In a robot's wrist, one piece is both the pivot on which the wrist body swings and the housing of a fast shaft inside that pivot. Distances run outward along the shaft from the wrist's centre.

- Wrist body: face at 33 mm, 48 mm bore, six M4 threads on a 56 mm circle. The bore holds grease that must stay in.
- Pivot bearing, 65 × 85 × 10 mm, from 35 to 45 mm. Its inner ring sits on this piece.
- Two shaft bearings, 10 × 26 × 8 mm, from 29 to 45 mm.
- A 15 × 26 × 7 mm lip seal outside them.
- A pulley begins at 56 mm.
- Pivot load: 1.3 kN radial. The shaft runs at up to 4,560 rpm.
- 300 a year.

All the working surfaces share one axis, so the piece is turned from C45 bar, and the bearing journal is ground.

The 65 mm journal is 0.01 mm over size for a light press, and a 71 mm flange gives the bearing its shoulder. A 48 mm pilot, 7 mm long, centres the piece in the wrist body. It has an O-ring groove that keeps the grease in.

A single 26 mm bore takes both shaft bearings and the seal, so they line up. The bearings stop against a 22 mm shoulder at 29 mm, and a circlip groove behind them holds them there. The seal fits outside the circlip, in a 36 mm boss.

Six 4.5 mm holes run through flange and journal on the 56 mm circle. The boss is narrow enough to leave the screw heads free, and ends at 55 mm, 1 mm short of the pulley.

The model, in build123d:

```python
"""Bearing carrier. Screwed to the wrist body, whose grease it shuts in: it holds the cross shaft's bearings and seal inside, and is the wrist's near trunnion outside. The origin is the wrist's centre, and outward is -z: the wrist body's face at 33 mm lies at z = -33."""

import math
from typing import NamedTuple
from build123d import *

LEAD = 0.5
FIT = 0.04
K5 = 0.01
CLEAR = {3: 3.4, 4: 4.5, 5: 5.5, 6: 6.6, 8: 9, 10: 11, 12: 13.5, 14: 15.5, 16: 17.5}
GLAND_DEEP = 1.5
GLAND_WIDE = 2.7


def polar(r, angle):
    return r * math.cos(math.radians(angle)), r * math.sin(math.radians(angle))


def ring(face, pcd, count, start=0):
    return [face * Pos(*polar(pcd / 2, start + 360 * k / count)) for k in range(count)]


class Holes(NamedTuple):
    """A pattern of holes; each place's z points out of the metal. Tapped if it has a pitch."""
    places: list
    d: float
    depth: float
    pitch: float = 0
    through: bool = False
    run: float = 0  # the length of a duct that goes on from the thread

    @property
    def drilled(self):
        return self.run or self.depth + (0 if self.through else 2 * self.pitch)


def clearance(places, d, wall):
    return Holes(places, CLEAR[d], wall, 0, True)


def flipped(places, by=0):
    """The same holes seen from their other end, which lies so far along z."""
    return [p * Pos(0, 0, by) * Rot(180, 0, 0) for p in places]


FORK_GAP = 35
BARREL_HALF = 33
WRIST_BEARING = (65, 85, 10)
SHAFT_BEARING = (10, 26, 8)
SNOUT_D = 36
SNOUT_L = 5
CARRIER_D, CARRIER_PILOT, CARRIER_PILOT_L, CARRIER_T, CARRIER_PCD, CIRCLIP = 71, 48, 7, 5, 56, (27.2, 1.2, 1.3)
MITRE_BACK = 27
SPACER_T = 2


def outline(points, radius=0, plane=Plane.XY, inset=0):
    """A polygon's face. A point's third number, or else radius, rounds its corner."""
    if sum(a[0] * b[1] - a[1] * b[0] for a, b in zip(points, [*points[1:], points[0]])) < 0:
        points = points[::-1]
    with BuildSketch() as sketch:
        Polygon(*[p[:2] for p in points], align=None)
        for p in points:
            if r := (p[2] if len(p) > 2 else radius):
                fillet(sketch.vertices().sort_by_distance((p[0], p[1], 0))[0], r)
        if inset:
            offset(amount=-inset)
    return plane * sketch.face()


def half_section(points):
    """The (radius, z) outline of a round piece, to revolve about z."""
    return outline(points, plane=Plane.XZ)


def turned(points, place=Pos()):
    with BuildPart() as part:
        revolve(half_section(points), Axis.Z)
    return part.part.moved(place)


def drilled(*patterns):
    """The room that patterns of holes take. A blind thread's drill runs on past the tap, and a duct ends in the drill's point."""
    rooms = []
    for h in patterns:
        r, core = h.d / 2, (h.d - h.pitch) / 2
        below = [(core, -h.depth), (core, -h.drilled)] if h.drilled > h.depth else []
        room = turned([(0, 0), (r, 0), (r, -h.depth), *below, (0, -h.drilled - 0.6 * core * bool(h.run))])
        rooms += [room.moved(p) for p in h.places]
    return rooms


def stepped(start, steps, inside=False, lead=LEAD):
    """The (radius, z) line of a turned face, up from start: (diameter, z at its end) of each step. Edges that stand out are chamfered."""
    way, points = 1 if inside else -1, []
    stands_out = lambda k, other: lead and steps[k][0] and (not 0 <= other < len(steps) or way * (steps[other][0] - steps[k][0]) > 3 * lead)
    for k, (d, end) in enumerate(steps):
        r = d / 2
        points += [(r + way * lead, start), (r, start + lead)] if stands_out(k, k - 1) else [(r, start)]
        points += [(r, end - lead), (r + way * lead, end)] if stands_out(k, k + 1) else [(r, end)]
        start = end
    return points


def section(outside, inside=None):
    """The half section between an outer and an inner line."""
    return half_section([*outside, *(inside[::-1] if inside else [(0, outside[-1][1]), (0, outside[0][1])])])


def groove(inner, outer, low, high):
    """The room of a ring groove, by its diameters."""
    return turned([(inner / 2, low), (outer / 2, low), (outer / 2, high), (inner / 2, high)])


def gland(d, z):
    """The groove of an O-ring on a spigot that goes into a bore of d."""
    return groove(d - 2 * GLAND_DEEP, d + 2, z - GLAND_WIDE / 2, z + GLAND_WIDE / 2)


BEARINGS_HIGH = -MITRE_BACK - SPACER_T
BEARINGS_LOW, JOURNAL_LOW = BEARINGS_HIGH - 2 * SHAFT_BEARING[2], -FORK_GAP - WRIST_BEARING[2]
CARRIER_LOW, CARRIER_NOSE = JOURNAL_LOW - CARRIER_T, CARRIER_PILOT_L - BARREL_HALF
CARRIER_END, CARRIER_GLAND_Z = CARRIER_LOW - SNOUT_L, CARRIER_NOSE - CARRIER_PILOT_L / 2
CARRIER_LINES = (stepped(CARRIER_END, [(SNOUT_D, CARRIER_LOW), (CARRIER_D, JOURNAL_LOW), (WRIST_BEARING[0] + K5, -BARREL_HALF), (CARRIER_PILOT - FIT, CARRIER_NOSE)]),
                 stepped(CARRIER_END, [(SHAFT_BEARING[1], BEARINGS_HIGH), (SHAFT_BEARING[1] - 4, CARRIER_NOSE)], True))
CARRIER_HOLES = clearance(flipped(ring(Pos(), CARRIER_PCD, 6), CARRIER_LOW), 4, -BARREL_HALF - CARRIER_LOW)

with BuildPart() as carrier:
    revolve(section(*CARRIER_LINES), Axis.Z)
    add([groove(SHAFT_BEARING[1] - 1, CIRCLIP[0], BEARINGS_LOW - CIRCLIP[2], BEARINGS_LOW), gland(CARRIER_PILOT, CARRIER_GLAND_Z), *drilled(CARRIER_HOLES)], mode=Mode.SUBTRACT)

result = carrier.part
```
